- Top of a 205 g folding quadcopter; 60,000 a year, outdoors, transparent to radio.
- Datum, mm: x left, y aft, z up from the ground.
- Lower shell: rim at z 31.7, y −63 to 66, up to 71 wide.
- Its 1.7 x 6 tapping screws rise at (±18, −54), heads at z 29.3, and (±13, 59), heads at 32.2.
- Front arms: hinges at (±29.3, −30.5), bushes ending at z 37.4, hollow 5.6 axles at 38.4 with 3.5 bores from z 33.4 up, screw heads at 32.2. Roots 13 wide, tops at z 35.6, sweep from 37° forward of sideways to 85° aft. Each hinge carries 70 N mm of lift.
- GPS board: underside z 36.5, 1 thick, 1.4 screws at (±11.7, −42).
- Button: 9 across at (0, 7.5), top z 47.1; 10.8 flange, top z 44.2.
- LEDs: nose (±28, −53.4, 31.7), tail (0, 57) under a lens.
- Barometer foam: 7 square at (−6.8, 44.5), top z 40.7.
- Wiring reaches z 44.

The shell closes the body, holds down two hinges and locates small parts at set heights. One ABS moulding does all of this. It parts at the rim, with 1.2 mm walls and sides drafted 2°, and mica-flake paint keeps it transparent to radio. Round the nose LEDs the wall is 3.3 thick right up to the roof and would sink there, so the mould must be gated into this thick wall on both sides; from a gate between them it would be fed through 1.2 mm, which freezes before it is packed.

- **Hinges:** a ring over each axle faces z 37.5, 0.1 above the bush. It takes in 0.9 of the axle, which is then held at both ends. A boss inside the ring receives the screw.
- **Arm stops:** slots clear the sweep, and a 1.4 mm rib backs the flank where the open arm stops.
- **Closing screws:** 3.6 mm bosses start 1.2 above the heads' seats, leaving 4.8 of each screw in plastic.
- **Button:** the guide bore is 9.5, and its lower edge at z 44.7 traps the flange.
- **GPS:** two bosses end at z 37.5, on top of the board.
- **Foam and lens:** a cross of ribs meets the foam at z 40.7. A ledge at z 38.5 carries the tail lens, with an opening for the LED.

CAD program (build123d, mm):

```python
"""Upper shell."""

import math
from functools import cache
from typing import NamedTuple
from build123d import *

WALL = 1.2
THIN = 1.1  # ribs that carry the foam
DRAFT = math.tan(math.radians(0.7))
PIN_DRAFT = math.tan(math.radians(0.55))
SKIN_DRAFT = math.tan(math.radians(2))
SEAM = 31.7  # upper shell on lower shell
SPLIT = 23.8  # lower shell on belly cover
BELLY = 9
LAMP_FACET = (20.3, -59.3), (35.6, -47.5)
WAIST, TAIL_CORNER, TAIL = (23.7, -9), (19.7, 63.5), (0, 67, 70)
PLAN = [(0, -64.9, 62), (*LAMP_FACET[0], 4), (*LAMP_FACET[1], 2.5), (33.7, -17.5, 3), (*WAIST, 1), (*TAIL_CORNER, 5), TAIL]
TAIL_CHAMFER = 39.5, 47  # height at the rear wall, slope from upright in degrees
ROOF_REACH = 40
ROOF = [
    (-67, 41.3, 19.8, 41.3, 40.7, 39.9, 35.3),
    (-44.5, 44.6, 19.7, 44.5, 43.6, 43.2, 37.3),
    (-22, 46.4, 19.5, 47.1, 45.9, 45.8, 37.3),
    (0.5, 47.5, 19.1, 47.6, 46.7, 46.1, 36.5),
    (23, 47.1, 18.4, 46.6, 46.1, 44.5, 34.0),
    (45.5, 45.4, 17.7, 44.4, 44.4, 42.0, 31.0),
    (68, 41.9, 17.0, 41.2, 41.2, 38.2, 27.0),
]
ROOF_EDGE_R = 0.8
GROOVE_W, GROOVE_DEPTH = 0.5, 0.3
NOSE_PANEL, NOSE_RIM = [(0, -62, 55), (16.8, -57.6, 3), (16.8, -40, 0)], [(19.3, 40.8, 0), (19.3, 42.5, 0), (0, 43.5, 300)]
BUTTON_Y = 7.5
BUTTON_R = 4.5
BUTTON_TOP = 47.1
BUTTON_SEAT = 44.2
BUTTON_PLAY = 0.5
BACK_PANEL = (0, BUTTON_Y), 9.4, (0, 42.3), 4.9
TAIL_LENS = [(7, 53.7, 0.8), (8.8, 69, 0.8)]
TAIL_LENS_SEAT = 38.5
SCOOP_W, SCOOP_H, SCOOP_R, SCOOP_DEPTH = 14.6, 9.6, 3.6, 2.2
LED_R = 2.4
LED_FLANGE_R = 2.85
LED_FLANGE = 1
LAMP_WALL = SCOOP_DEPTH + WALL
SHELL_PILOT = 1.35
SMALL_PILOT = 1.1
BOSS_R = 1.8
SMALL_BOSS_R = 1.55
TOP_SCREWS = [(18, -54, 29.3), (13, 59, 32.2)]


class Arm(NamedTuple):
    pivot: tuple  # of the left arm
    heading: float  # open, from +x
    swing: float  # to folded
    length: float  # pivot to rotor
    base: float  # underside above the floor
    root: float  # height of the flat root
    ridge: float
    gable_from: float  # where the ridge begins, from the pivot
    gable_skew: float
    detent: float  # where the detent bears, from +x
    bush: tuple  # ends of the hinge's bush, from the underside
    cover_screws: tuple  # from the rotor


FRONT = Arm((29.3, -30.5), -37, 122, 84, 27, 8.6, 11.7, 19, 1, 189, (-1.5, 10.4), (-35, -70))
REAR = Arm((42, 47), 33, -116, 62.5, 15.5, 8, 11.1, 12.2, 0.3, 172, (-2.8, 8.5), (-35, -50))
ROOT_R, BEAM_R, EAVES = 6.5, 5.7, 9
AXLE_R = 2.9
AXLE_BOSS_R = 1.65
AXLE_CAP_PLAY = 0.1
BUSH_R = 3.9
END_PLAY = 0.1
FRONT_HINGE_SCREW, REAR_HINGE_SCREW = ((*arm.pivot, arm.base + arm.bush[1] - 5.2) for arm in (FRONT, REAR))
STEP_X = -20.3
BOARD_Z = 34
BOARD_T = 1.0
BOARD_TOP = BOARD_Z + BOARD_T
BAROMETER_AT = (-6.8, 44.5)
FOAM_W = 7
FOAM_H = 6
FOAM_SQUEEZE = 0.3
GPS_AT, GPS_SCREW_X = (0, -42, 36.5), 11.7


def both(half):
    """A whole outline from its left half."""
    return [*half, *[(-x, y, r) for x, y, r in reversed(half) if x]]


def pair(x, *rest):
    return [(x, *rest), (-x, *rest)]


def mirrored(shape):
    return [shape, shape.mirror(Plane.YZ)]


def polar(radius, angle, about=(0, 0)):
    return about[0] + radius * math.cos(math.radians(angle)), about[1] + radius * math.sin(math.radians(angle))


def oblong(x0, x1, y0, y1, r=0):
    return [(x0, y0, r), (x1, y0, r), (x1, y1, r), (x0, y1, r)]


def capsule(a, ra, b, rb):
    """The outline round two circles."""
    heading = math.degrees(math.atan2(b[1] - a[1], b[0] - a[0]))
    flank = math.degrees(math.acos((ra - rb) / math.dist(a, b)))
    near, far = rb / math.cos(math.radians(flank / 2)), ra / math.sin(math.radians(flank / 2))
    return [(*polar(near, heading + s * flank / 2, b), rb) for s in (-1, 1)] + [(*polar(far, heading + s * (90 + flank / 2), a), ra) for s in (1, -1)]


def outline_edges(corners, inset):
    """The lines and arcs round corners (x, y, radius), moved inward by inset."""
    if sum(a[0] * b[1] - b[0] * a[1] for a, b in zip(corners, corners[1:] + corners[:1])) < 0:
        corners = corners[::-1]
    bends = []
    for k, (x, y, r) in enumerate(corners):
        here = Vector(x, y)
        come = (here - Vector(corners[k - 1][:2])).normalized()
        go = (Vector(corners[(k + 1) % len(corners)][:2]) - here).normalized()
        turn = math.atan2(come.cross(go).Z, come.dot(go))
        inward, way = Vector(-come.Y, come.X), math.copysign(1, turn)
        tip = here + (inward - come * math.tan(turn / 2)) * inset
        r = r and max(r - way * inset, 0.15)
        start, end = tip - come * r * abs(math.tan(turn / 2)), tip + go * r * abs(math.tan(turn / 2))
        centre = start + inward * way * r
        bends.append((start, centre + (tip - centre).normalized() * r if r else None, end))
    edges = []
    for (start, middle, end), following in zip(bends, bends[1:] + bends[:1]):
        if middle is not None:
            edges.append(Edge.make_three_point_arc(start, middle, end))
        if (following[0] - end).length > 1e-5:
            edges.append(Edge.make_line(end, following[0]))
    return edges


def outline(corners, inset=0.0):
    return Wire(outline_edges(corners, inset))


def slab(corners, *levels):
    """An outline drawn through levels (height, inset), with flat and conical sides."""
    rings = [[Pos(0, 0, z) * edge for edge in outline_edges(corners, inset)] for z, inset in levels]
    faces = [Face(Wire(rings[0])), Face(Wire(rings[-1]))]
    for low, high in zip(rings, rings[1:]):
        for a, b in zip(low, high):
            flat = a.geom_type == GeomType.LINE
            faces.append(Face(Wire.make_polygon([a @ 0, a @ 1, b @ 1, b @ 0])) if flat else Shell.make_loft([Wire([a]), Wire([b])], ruled=True).face())
    return Solid(Shell(faces))


def rib(corners, tip, root, draft=DRAFT):
    """An outline that is true at height tip and grows by the draft toward height root."""
    return slab(corners, (tip, 0), (root, -abs(root - tip) * draft))


def turned(x, y, *profile):
    """An upright round body through (radius, height) points."""
    rim = [(0, 0, profile[0][1]), *[(r, 0, z) for r, z in profile], (0, 0, profile[-1][1])]
    return Pos(x, y) * Solid.revolve(Face(Wire.make_polygon(rim)), 360, Axis.Z)


def peg(x, y, r, tip, root, draft=DRAFT):
    """A round post of radius r at height tip that grows by the draft toward height root."""
    return turned(x, y, (r, tip), (r + abs(root - tip) * draft, root))


def pilot(x, y, d, mouth, end):
    """A cored hole with a lead-in at its mouth; a deep one tapers beyond a short land."""
    way, land = math.copysign(1, end - mouth), 2.6
    rest = abs(end - mouth) - land
    taper = [(d / 2, mouth + way * land), (d / 2 - rest * PIN_DRAFT, end)] if rest > 3 else [(d / 2, end)]
    return turned(x, y, (d / 2 + 0.25, mouth), (d / 2, mouth + way * 0.3), *taper)


def hanging_boss(x, y, seat, root, depth):
    """The boss for a closing screw. Its end stands in a socket of the lower shell, WALL above the seat of the screw's head."""
    return peg(x, y, BOSS_R, seat + WALL, root) - pilot(x, y, SHELL_PILOT, seat + WALL, seat + WALL + depth)


def pivot_place(arm, angle=0):
    """The left arm's hinge at its underside, x along the given direction."""
    return Pos(*arm.pivot, arm.base) * Rot(0, 0, angle)


def lamp_place(side=1):
    """The middle of the nose's corner facet on the seam, y into the body."""
    (x0, y0), (x1, y1) = LAMP_FACET
    return Pos(side * (x0 + x1) / 2, (y0 + y1) / 2, SEAM) * Rot(0, 0, side * math.degrees(math.atan2(y1 - y0, x1 - x0)))


def roof_section(row, drop):
    y, crown, x, ridge, edge, foot, shoulder = row
    x -= 0.6 * drop
    tip, foot, ridge, edge, crown = (Vector(u, y, z - drop) for u, z in ((ROOF_REACH, shoulder), (x + 1.8, foot), (x, ridge), (x - 3.5, edge), (0, 2 * crown - edge)))
    mix = lambda a, b, share: a + (b - a) * share
    flip = lambda p: Vector(-p.X, p.Y, p.Z)
    base, panel = Vector(ROOF_REACH, y, BELLY), mix(edge, crown, 0.08)
    runs = [(base, tip), (tip, mix(foot, tip, 0.04)), (mix(foot, tip, 0.04), foot, mix(foot, ridge, 0.45)),
            (mix(foot, ridge, 0.45), ridge, mix(ridge, edge, 0.4)), (mix(ridge, edge, 0.4), edge, panel)]
    runs += [(panel, crown, flip(panel)), *[[flip(p) for p in reversed(run)] for run in reversed(runs)], (flip(base), base)]
    return Wire([Edge.make_bezier(*run) if len(run) > 2 else Edge.make_line(*run) for run in runs])


@cache
def roof(drop=0.0):
    """All that lies under the roof, lowered by drop."""
    return Solid.make_loft([roof_section(row, drop) for row in ROOF])


def walls(half, z0, z1, inset=0.0):
    """The body's sides, which lean in by the draft from the outline at the seam."""
    return slab(both(half), *[(z, inset + (z - SEAM) * SKIN_DRAFT) for z in (z0, z1)])


def tail_cone(inset=0.0):
    z, slope = TAIL_CHAMFER
    at = lambda height: (TAIL[2] - 1.4 * inset - (height - z) * math.tan(math.radians(slope)), height)
    return Pos(0, TAIL[1] - TAIL[2] - 1.1) * Rot(0, 0, -90) * turned(0, 0, at(SPLIT), at(50))


@cache
def upper_skin():
    with BuildPart() as skin:
        add(walls(PLAN, SEAM, 52))
        add(roof(), mode=Mode.INTERSECT)
        sides = skin.faces().filter_by(lambda f: abs(f.normal_at().Z) < 0.1)
        eaves = [e for e in sides.edges() if e.bounding_box().min.Z > SEAM + 1]
        fillet(eaves, ROOF_EDGE_R)
        add(tail_cone(), mode=Mode.INTERSECT)
    return skin.part


@cache
def upper_room(inset=WALL):
    return walls(PLAN, SEAM - 3, 52, inset) & roof(1.05 * inset) & tail_cone(inset)


def lamp_seat(z):
    """The thickened wall round a nose lamp and the rib behind its flange, from the seam to height z."""
    back = LAMP_WALL + LED_FLANGE + 0.15
    return [lamp_place() * rib(shape, 0, z - SEAM) for shape in (oblong(-8.6, 8.6, -1, LAMP_WALL - 0.1, 0.5), oblong(-3.4, 3.4, back + 0.1, back + 1.4, 0.3))]


def lamp_scoop():
    with BuildPart() as scoop:
        with BuildSketch(Plane.XZ.offset(0.6)):
            RectangleRounded(SCOOP_W + 0.8, SCOOP_H + 0.6, SCOOP_R + 0.3)
        with BuildSketch(Plane.XZ.offset(-0.6 * SCOOP_DEPTH)):
            RectangleRounded(SCOOP_W - 4, SCOOP_H - 1.8, SCOOP_R - 0.4)
        with BuildSketch(Plane.XZ.offset(-SCOOP_DEPTH)):
            RectangleRounded(2 * LED_R + 1.6, 2 * LED_R + 1, LED_R + 0.3)
        loft()
        bore = [(LED_R + 0.1, 1), (LED_R + 0.1, LAMP_WALL), (LED_FLANGE_R + 0.15, LAMP_WALL), (LED_FLANGE_R + 0.15, LAMP_WALL + LED_FLANGE + 0.1), (1.9, LAMP_WALL + LED_FLANGE + 0.1), (1.9, 7)]
        add(Rot(-90, 0, 0) * turned(0, 0, *bore))
    return lamp_place() * scoop.part


def front_slot():
    """The part of the front arm's room that lies in the upper shell."""
    return swing_room(FRONT, FRONT.base + EAVES + 0.3, SEAM - 1)


def swing_room(arm, near, far):
    """What the left arm's root sweeps, from height near (where it meets its stops) to height far. The two flanks are the stops."""
    way, reach = math.copysign(1, arm.swing), 23
    taper = math.degrees(math.asin((ROOT_R - BEAM_R) / (arm.length + STEP_X)))
    first, last = arm.heading + way * taper, arm.heading + arm.swing - way * taper
    middle, r = (first + last) / 2, ROOT_R + 0.02 - max(near - arm.base, 0) * DRAFT
    corners = [(*polar(reach, first, polar(r, first - way * 90, arm.pivot)), 0), (*polar(2 * reach, middle, arm.pivot), 0),
               (*polar(reach, last, polar(r, last + way * 90, arm.pivot)), 0), (*polar(-r / math.sin(math.radians(abs(last - first) / 2)), middle, arm.pivot), r)]
    return rib(corners, near, far)


def stop_rib(arm, thick, tip, root):
    """It backs the flank that stops the open left arm, and begins far enough out to clear the cam on the arm's root, a raised land of 7.3 radius about the hinge."""
    way = -math.copysign(1, arm.swing)
    return Pos(*arm.pivot) * Rot(0, 0, arm.heading) * rib(oblong(4.8, 16, *sorted((way * (ROOT_R - 0.3), way * (ROOT_R + thick)))), tip, root)


def axle_r(arm, z):
    """At height z above the arm's underside; the bush's bore has the same taper."""
    return AXLE_R - (z - arm.bush[0]) * PIN_DRAFT


def axle_cap(arm, seat, root, depth):
    """The ring that takes the axle's end and keeps the arm down, and the boss within it."""
    face, r = arm.base + arm.bush[1] + END_PLAY, axle_r(arm, arm.bush[1]) + AXLE_CAP_PLAY
    ring = peg(*arm.pivot, BUSH_R + 0.2, face, root) - turned(*arm.pivot, (r + 0.2, face), (r, face + 0.25), (r - (root - face) * PIN_DRAFT, root))
    return [ring, peg(*arm.pivot, AXLE_BOSS_R, seat + WALL, root, PIN_DRAFT) - pilot(*arm.pivot, SHELL_PILOT, seat + WALL, seat + WALL + depth)]


def bush_room(arm):
    """Where a hinge's bush would graze a wall or a rib of the shells."""
    return pivot_place(arm) * turned(0, 0, (BUSH_R + 0.15, arm.bush[0] - END_PLAY), (BUSH_R + 0.2, arm.root / 2), (BUSH_R + 0.1, arm.bush[1] + END_PLAY))


def nose_rim():
    """The arched rim round the front of the nose's panel, which runs out into the ridges."""
    low, top = NOSE_RIM[0][1], NOSE_RIM[-1][1]
    with BuildPart() as rim:
        add(slab(both(PLAN), (low, 0.6), (top - 1.3, 0.7), (top, 1.7)))
        add(Plane.XZ.location * slab(both(NOSE_RIM), (50, 0), (70, 0)), mode=Mode.INTERSECT)
        add(slab(both(NOSE_PANEL), (low - 0.1, 2.2), (top, -0.5)), mode=Mode.SUBTRACT)
    return rim.part


def panel_seams():
    with BuildSketch() as seams:
        with BuildLine():
            FilletPolyline((0, -18), (15, -18), (19.5, -16.3), (22.9, -17), (24.6, -7), radius=1.5)  # nose panel to back
            FilletPolyline((0, -13), (9, -13), (11, -18), radius=2)  # thumb tab
            FilletPolyline((6.6, 54.5), (10, 48.5), (23, 46.5), radius=5)  # tail corner
        trace(line_width=GROOVE_W)
        mirror(about=Plane.YZ)
        add(Face(outline(capsule(*BACK_PANEL)), [outline(capsule(*BACK_PANEL), GROOVE_W)]))
    with BuildPart() as cutter:
        extrude(Pos(0, 0, SEAM) * seams.sketch, amount=20, dir=(0, 0, 1))
        add(roof(GROOVE_DEPTH), mode=Mode.SUBTRACT)
    return cutter.part


@cache
def make_upper_shell():
    top = 50
    with BuildPart() as room:
        add(upper_room())
        for feature in (*lamp_seat(top), stop_rib(FRONT, 1.4, SEAM, top)):
            add(mirrored(feature), mode=Mode.SUBTRACT)
        add(peg(0, BUTTON_Y, BUTTON_R + 1.8, BUTTON_SEAT + BUTTON_PLAY, top), mode=Mode.SUBTRACT)  # button guide
        foam_top, reach = BOARD_TOP - FOAM_SQUEEZE + FOAM_H, FOAM_W / 2 - 0.2
        for angle in (0, 90):  # a cross of ribs carries the barometer's foam
            add(Pos(BAROMETER_AT) * Rot(0, 0, angle) * rib(oblong(-reach, reach, -THIN / 2, THIN / 2), foam_top, top), mode=Mode.SUBTRACT)
        add(slab(both(TAIL_LENS), (TAIL_LENS_SEAT - 1, -1.2), (top, -1.4)), mode=Mode.SUBTRACT)  # ledge under the tail lens
        for x, y in pair(GPS_SCREW_X, GPS_AT[1]):
            add(peg(x, y, SMALL_BOSS_R, GPS_AT[2] + 1, top) - pilot(x, y, SMALL_PILOT, GPS_AT[2] + 1, GPS_AT[2] + 6.7), mode=Mode.SUBTRACT)
    with BuildPart() as shell:
        add([upper_skin(), nose_rim()])
        add(room.part, mode=Mode.SUBTRACT)
        for (x, y, seat), depth in zip(TOP_SCREWS, (10, 7.5)):
            add(mirrored(hanging_boss(x, y, seat, top, depth) & roof(WALL / 2)))
        add(mirrored(lamp_scoop()), mode=Mode.SUBTRACT)
        add([*mirrored(front_slot()), *mirrored(bush_room(FRONT))], mode=Mode.SUBTRACT)
        for feature in axle_cap(FRONT, FRONT_HINGE_SCREW[2], top, 6.6):
            add(mirrored(feature & roof(WALL / 2)))
        guide, r = BUTTON_SEAT + BUTTON_PLAY, BUTTON_R + 0.25
        add(turned(0, BUTTON_Y, (r + 0.4, guide - 0.1), (r, guide + 0.4), (r, BUTTON_TOP - 0.4), (r + 2, BUTTON_TOP + 0.7)), mode=Mode.SUBTRACT)
        add(rib(both(TAIL_LENS), TAIL_LENS_SEAT, top), mode=Mode.SUBTRACT)
        add(rib(oblong(-5.9, 5.9, 54.8, 63.5, 1), TAIL_LENS_SEAT - 2, TAIL_LENS_SEAT + 1), mode=Mode.SUBTRACT)  # light way
        add(panel_seams(), mode=Mode.SUBTRACT)
    return shell.part


result = make_upper_shell()
```
